Please design the moving half of a drone's folding arm joint. Datum: seam centre, x outward along the arm, z up, in mm.

The arm tube, 39.95 outside and 34 inside, starts at x 4 and should be held to about x 58. It has a 4 dowel hole on top at x 28 and M4 threads in both sides at x 11 and 36. Leads run through it.

The frame's block has a 45 round face at x 0 and a knuckle 17.8 wide over its bushes, with a 6 pin at x −9, z −23. Faces at z −15.5 beside it must stop the arm 90° down.

A sprung lever, 10.4 wide inside, roof at z 35, turns at x −6, z 28. Its 3.97 cross pin at x 9 must catch by itself and draw the seam tight. A 4 safety pin crosses at x 53, z 28.

Thrust: 150 N upward at x 462. Outdoors, 800 a year.

The socket must grip a tube, swing on a pin and pull itself shut. At 71 N m the hinge pin pulls with about 1.5 kN, or 25 MPa of bearing pressure in two 5 mm ears. I mill it from 7075, whose hardness also helps where the cross pin slides.

- **Tube seat:** 40 mm bore in a 45 mm sleeve, 54.4 mm deep. That is 0.4 mm more than the tube needs, so the dowel sets its place. A slit with an M4 pinch screw takes out the play; four side screws back it up.
- **Ears:** 18 mm apart, with heels 7.5 mm from the pin that meet the stop faces at 90°.
- **Hook:** a 30° ramp lifts the cross pin as the arm rises. Behind it a 7° wedge is shallow enough to lock itself. The slot runs on for 4°, but the lever has at most 1.5° left for wear: then its roof meets the lug round the safety hole, 1.5 mm below it and 59 mm from its pivot. That takes up just under 0.05 mm at the seam; a latch whose lever rests on that lug is worn out and must be replaced.
- **Safety hole:** a slot 7.2 mm high, because the lever stops wherever the wedge is tight.

The part in FreeCAD (millimetres):

```python
"""Hinge socket."""

import math
import FreeCAD as App
import Part
from FreeCAD import Vector

CLEAR = {2.5: 2.9, 3: 3.4, 4: 4.5}  # clearance holes
R_SMALL, R_LARGE = 3.2, 5.2  # inside corners of milled pieces
SLEEVE_D, SLEEVE_L, TUBE_STOP, TUBE_SEAT, WIRE_BORE = 45, 58, 4, 40, 34
BLOCK_OUT = -26
BLOCK_W = 48
PIVOT = (-9, -23)
PIVOT_D = 6
KNUCKLE_R = 6.5
EAR_GAP, EAR_W, EAR_ROOT, HEEL, HEEL_REACH = 18, 28, 12, 7.5, 12
RIB_Z, LUG_W, LUG_R = 23, 10, 5
LATCH_Z = 28
LATCH_PIVOT_X = -6
HOOK_X = 9
SAFETY_X = 53
LATCH_PIN_D = 4
LATCH_PLAY = 0.03  # of the lever's two pins; the hook's wedge stands so far into its pin, and pulls their play out
HOOK_NOSE, HOOK_RAMP, HOOK_TOP = 27.3, 30, 31.5  # a rising arm lifts the lever's cross pin over this ramp
HOOK_WEDGE, HOOK_SLOT, HOOK_SPARE = 7, 4.6, 4  # the hook's back is a self-locking wedge that draws the seam shut; degrees that the slot runs on below the pin
SAFETY_SLOT, SAFETY_TOP = (7.2, 4.4), 33.5  # the safety pin goes in wherever the wedge stops the lever
PINCH, PINCH_W, PINCH_R = (52, -25), 14, 5
SAW_D, SLIT_W, SLIT_Z, SOCKET_SLIT_X = 50, 2, -42, 44  # the slitting saw leaves its arc
CROSS_SCREWS = (7, 32)  # from the tube's end
DOWEL_D = 4
SOCKET_DOWEL_X = 28
TUBE_ROOM = 0.4  # the dowel also places the tube along its axis, so the seat is so much deeper than the sawn end reaches
SPOT_D, SPOT_Y = 8.5, 22  # seats of the cross screws
X, Y, Z = Vector(1, 0, 0), Vector(0, 1, 0), Vector(0, 0, 1)


def polar(r, angle):
    return Vector(r * math.cos(math.radians(angle)), 0, r * math.sin(math.radians(angle)))


def holes(spots, way, d, depth):
    return [Part.makeCylinder(d / 2, depth, Vector(*spot), way) for spot in spots]


def block(xs, ys, zs):
    return Part.makeBox(abs(xs[1] - xs[0]), abs(ys[1] - ys[0]), abs(zs[1] - zs[0]), Vector(min(xs), min(ys), min(zs)))


def outline(*corners):
    """A face through corners (x, z) or (x, z, radius)."""
    points = [Vector(c[0], 0, c[1]) for c in corners]
    stops = []
    for i, c in enumerate(corners):
        if len(c) == 2:
            stops.append([points[i]])
            continue
        back = (points[i - 1] - points[i]).normalize()
        ahead = (points[(i + 1) % len(points)] - points[i]).normalize()
        half = back.getAngle(ahead) / 2
        reach = c[2] / math.tan(half)
        middle = (back + ahead).normalize() * (c[2] / math.sin(half) - c[2])
        stops.append([points[i] + back * reach, points[i] + middle, points[i] + ahead * reach])
    edges = []
    for i, stop in enumerate(stops):
        last = stops[i - 1][-1]
        if (stop[0] - last).Length > 1e-6:
            edges.append(Part.LineSegment(last, stop[0]).toShape())
        if len(stop) == 3:
            edges.append(Part.Arc(*stop).toShape())
    return Part.Face(Part.Wire(edges))


def across(face, width):
    """Extrudes an (x, z) face evenly about y = 0."""
    return face.translated(Y * (-width / 2)).extrude(Y * width)


def ribbed_round(d, start, end, *ribs):
    """A cylinder along x with ribs (width, reach along z, root radius)."""
    body = Part.makeCylinder(d / 2, end - start, Vector(start, 0, 0), X)
    body = body.multiFuse([block((start, end), (-width / 2, width / 2), (0, reach)) for width, reach, _ in ribs]).removeSplitter()
    for width, reach, radius in ribs:
        roots = []
        for e in body.Edges:
            c = e.CenterOfMass
            if abs(c.x - (start + end) / 2) < 0.01 and abs(abs(c.y) - width / 2) < 0.01 and 0 < c.z / reach < 0.99:
                roots.append(e)
        body = body.makeFillet(radius, roots)
    return body


def slot(start, end, width):
    """An (x, z) face, round about start and end."""
    start, end = Vector(start[0], 0, start[1]), Vector(end[0], 0, end[1])
    along = (end - start).normalize() * (width / 2)
    aside = along.cross(Y)
    return Part.Face(Part.Wire([
        Part.Arc(start + aside, start - along, start - aside).toShape(),
        Part.LineSegment(start - aside, end - aside).toShape(),
        Part.Arc(end - aside, end + along, end + aside).toShape(),
        Part.LineSegment(end + aside, start + aside).toShape(),
    ]))


def saw_slit(start, end, d=SAW_D):
    return across(slot(start, end, d), SLIT_W)


def pinch_holes(spots, width):
    """M4 across a slit: clearance on the -y side, thread on the other."""
    return (holes([(x, -width / 2, z) for x, z in spots], Y, CLEAR[4], width / 2)
            + holes([(x, 0, z) for x, z in spots], Y, 4, width / 2))


def cross_screw_holes(xs):
    tools = []
    for side in (-1, 1):
        spots = [(x, side * SPOT_Y, 0) for x in xs]
        tools += holes(spots, Y * -side, CLEAR[4], SPOT_Y)
        tools += holes(spots, Y * side, SPOT_D, SPOT_Y)
    return tools


def lug_flanks():
    return [block((BLOCK_OUT, SLEEVE_L), (side * LUG_W / 2, side * SLEEVE_D), (RIB_Z, 40)) for side in (-1, 1)]


def hook_slot():
    """The way of the lever's cross pin. Its centre lies under the lever's pivot, so the pin draws the hook in as it goes down."""
    reach = (HOOK_X - LATCH_PIVOT_X) / math.cos(math.radians(HOOK_WEDGE))
    centre = Vector(HOOK_X, 0, LATCH_Z) - polar(reach, HOOK_WEDGE)
    flank = reach - (LATCH_PIN_D - LATCH_PLAY) / 2 + LATCH_PLAY
    first = HOOK_WEDGE - HOOK_SPARE
    last = first + 30
    inner = [centre + polar(flank, a) for a in (first, (first + last) / 2, last)]
    outer = [centre + polar(flank + HOOK_SLOT, a) for a in (last, (first + last) / 2, first)]
    head = centre + polar(flank + HOOK_SLOT / 2, last) + polar(HOOK_SLOT / 2, last + 90)
    foot = centre + polar(flank + HOOK_SLOT / 2, first) + polar(HOOK_SLOT / 2, first - 90)
    return Part.Face(Part.Wire([
        Part.Arc(*inner).toShape(),
        Part.Arc(inner[-1], head, outer[0]).toShape(),
        Part.Arc(*outer).toShape(),
        Part.Arc(outer[-1], foot, inner[0]).toShape(),
    ]))


(px, pz), low, top = PIVOT, PIVOT[1] - HEEL_REACH, SAFETY_TOP
pinch_low, crest = PINCH[1] - PINCH_R, (HOOK_TOP - HOOK_NOSE) / math.tan(math.radians(HOOK_RAMP))

part = ribbed_round(SLEEVE_D, 0, EAR_ROOT, (LUG_W, top, R_LARGE), (EAR_W, low, R_LARGE))
part = part.fuse(ribbed_round(SLEEVE_D, EAR_ROOT, SLEEVE_L, (LUG_W, top, R_LARGE), (PINCH_W, pinch_low, R_LARGE)))
for s in (-1, 1):
    part = part.fuse(block((px - HEEL, 0), (s * EAR_GAP / 2, s * EAR_W / 2), (low, pz + KNUCKLE_R)))
part = part.removeSplitter()

side = across(outline((px - KNUCKLE_R, pz), (px - HEEL, pz - 3), (px - HEEL, low, 1), (px + 1, low, 4), (EAR_ROOT, -RIB_Z, R_SMALL),
                      (PINCH[0] - 14, -RIB_Z, R_SMALL), (PINCH[0] - 4, pinch_low, 4), (SLEEVE_L, pinch_low, 4), (SLEEVE_L, top, LUG_R - 0.1),
                      (SAFETY_X - LUG_R, top, LUG_R - 0.1), (SAFETY_X - LUG_R, RIB_Z, R_SMALL), (22, RIB_Z, R_SMALL), (18, HOOK_TOP, 2),
                      (crest, HOOK_TOP), (0, HOOK_NOSE, 0.5), (0, pz + KNUCKLE_R), (px - KNUCKLE_R, pz + KNUCKLE_R, KNUCKLE_R)), BLOCK_W)
side = side.cut(across(hook_slot(), BLOCK_W + 2))
# the hook's tip, where the slot meets the ramp
tip = min(side.Edges, key=lambda e: (e.CenterOfMass - Vector(crest, 0, HOOK_TOP)).Length)
side = side.makeFillet(0.8, [tip])
length, width = SAFETY_SLOT
reach = (length - width) / 2
side = side.cut(across(slot((SAFETY_X, LATCH_Z - reach), (SAFETY_X, LATCH_Z + reach), width), BLOCK_W + 2))
part = part.common(side)

tools = lug_flanks()
tools += holes([(0, 0, 0)], X, WIRE_BORE, SLEEVE_L)
tools += holes([(TUBE_STOP - TUBE_ROOM, 0, 0)], X, TUBE_SEAT, SLEEVE_L)
tools += holes([(px, -BLOCK_W, pz)], Y, PIVOT_D, 2 * BLOCK_W)
tools += holes([(SOCKET_DOWEL_X, 0, 0)], Z, DOWEL_D, RIB_Z)
tools += cross_screw_holes([TUBE_STOP + x for x in CROSS_SCREWS])
for s in (-1, 1):
    tools += holes([(PINCH[0], s * PINCH_W / 2, PINCH[1])], Y * s, SPOT_D, SLEEVE_D)
tools += pinch_holes([PINCH], PINCH_W)
tools.append(saw_slit((SOCKET_SLIT_X, SLIT_Z), (SLEEVE_L + SAW_D, SLIT_Z)))
for tool in tools:
    part = part.cut(tool)

result = part.removeSplitter()
Part.show(result)
```
